Each drive adapter carries a serial number on its circuit board, where a technician reads it once the lid is off. The number must stay visible with the memory card fitted. The card covers one side of the board, and a slot in the board runs parallel to the card's edge, 18 mm away from it. The number belongs in the strip between them, clear of both. The board is soldered and tested before the number goes on. In service it sits in warm, dry air below 85 °C and nothing rubs on it. Plan for 20,000 a year, each with its own number printed later.

A self-adhesive film does this without a further step in making the board, and the number can be printed when the unit has passed its test. White PET suits the temperature; since the film goes on after soldering, it never sees the oven.

The size is 26 x 6 mm. That takes one printed line and leaves 12 mm of the 18 mm strip free, so placing it by hand needs no care. The film is 0.1 mm thick. It is die-cut with 0.5 mm corner radii, because sharp corners lift first. The face stays blank.

The part in CadQuery (millimetres):

```python
"""Label."""

import cadquery as cq

label_size = (26, 6)
label_t = 0.1
label_r = 0.5

result = (
    cq.Workplane("XY")
    .rect(*label_size)
    .extrude(label_t)
    .edges("|Z")
    .fillet(label_r)
)
```
